An action camera of up to 100 g, 59 mm wide and 21 mm deep, stands on this floor in a quadcopter's tilting cradle. Measured from the tilt axis, with y to the rear, the floor's middle plane is 22 mm below the axis; the side walls' inner faces are at x = ±43, with 7.94 mm slots at y = −2.5, and the back plate's front face is at y = 5.5, with 9.94 mm slots at x = ±18, both in 2 mm plates. A 10 mm strap runs under the floor and up round its front edge, the cradle swings 90° and must stay within 32 mm of the axis, and 500 floors are needed a year.

The camera weighs only 1 N, so the floor's main work is to keep the walls and back square. It is routed from 2 mm PA6 sheet and has four tabs: one 8 mm tab in each side wall and two of 10 mm in the back. All are 0.06 mm over their slots, so they hold by a thumb press.

The front edge is at y = −15. The camera, standing against the back, ends at y = −15.5, so the strap passes from the floor to the camera almost straight. The front edge sweeps √(15² + 23²) = 27.5 mm, well inside the limit. It is 68 mm wide, more than the camera, and the corners slope back from there to the side walls.

Three windows of 18 × 11 mm save mass. They leave 4 mm bars between them, 4.75 mm at the front and at least 3.75 mm at the rear, beside the tabs' reliefs.

The model, in FreeCAD:

```python
"""Cradle floor. x and y are as in the brief; z = 0 is the underside, 23 mm below the tilt axis."""

import math
import FreeCAD as App
import Part
from FreeCAD import Vector

T = 2  # black nylon sheet. Stock runs up to 0.26 over: it is sorted into lots, and each lot is cut with its thickest reading here
RELIEF = 0.85  # corner radius of the reliefs beside a tab
NOTCH = (1.8, 1)  # relief on each side of a tab's root
LEAD_IN = 0.4
SHORT_TAB = 8
TAB = 10
CRADLE_W = 90
CRADLE_IN = CRADLE_W / 2 - T
CHEEK_W = 20
FLOOR_FRONT = -15
FLOOR_FRONT_W = 68
FLOOR_TAB_Y, REAR_TAB_X = -2.5, 18
BACK_Y = 6.5
FLOOR_WINDOW = (18, 11)
FLOOR_WINDOW_PITCH = 22


def flipped(corners, sx=1, sy=1):
    return [(sx * x, sy * y, r) for x, y, r in corners]


def both_x(half):
    """The half outline and its mirror image in x."""
    return half + [c for c in flipped(half, sx=-1)[::-1] if c[0]]


def tab_up(x, y, length, height, tip=LEAD_IN):
    """The corners of a tab and its two reliefs on a level edge, toward +x."""
    root = y - math.copysign(NOTCH[1], height)
    half = [(length / 2, y + height, tip), (length / 2, root, RELIEF), (length / 2 + NOTCH[0], root, RELIEF), (length / 2 + NOTCH[0], y, 0)]
    return [(x + u, v, r) for u, v, r in flipped(half, sx=-1)[::-1] + half]


def tab_out(x, y, length):
    """The same on an upright edge, toward -y."""
    return [(u, v, r) for v, u, r in tab_up(y, x, length, T)[::-1]]


def profile(corners):
    """A face through the corners, each rounded by its radius."""
    points = [Vector(x, y, 0) for x, y, _ in corners]
    bends = []  # start, middle and end of the arc at each corner
    for i, (_, _, r) in enumerate(corners):
        p = points[i]
        if not r:
            bends.append((p, p, p))
            continue
        a = (points[i - 1] - p).normalize()
        b = (points[(i + 1) % len(points)] - p).normalize()
        angle = a.getAngle(b) / 2
        setback = r / math.tan(angle)
        middle = p + (a + b).normalize() * (r / math.sin(angle) - r)
        bends.append((p + a * setback, middle, p + b * setback))

    edges = []
    for i, (start, middle, end) in enumerate(bends):
        edges.append(Part.LineSegment(bends[i - 1][2], start).toShape())
        if corners[i][2]:
            edges.append(Part.Arc(start, middle, end).toShape())
    return Part.Face(Part.Wire(edges))


rear = BACK_Y - T / 2
half = [*tab_up(REAR_TAB_X, rear, TAB, T), (CRADLE_IN, rear, 0), *tab_out(CRADLE_IN, FLOOR_TAB_Y, SHORT_TAB),
        (CRADLE_IN, -CHEEK_W / 2, 0), (FLOOR_FRONT_W / 2, FLOOR_FRONT, 6)]
floor = profile(both_x(half)).extrude(Vector(0, 0, T))

w, h = FLOOR_WINDOW
window = profile([(-w / 2, -h / 2, 3), (w / 2, -h / 2, 3), (w / 2, h / 2, 3), (-w / 2, h / 2, 3)]).extrude(Vector(0, 0, T))
for i in (-1, 0, 1):
    floor = floor.cut(window.translated(Vector(i * FLOOR_WINDOW_PITCH, (rear + FLOOR_FRONT) / 2, 0)))

result = floor
Part.show(result)
```
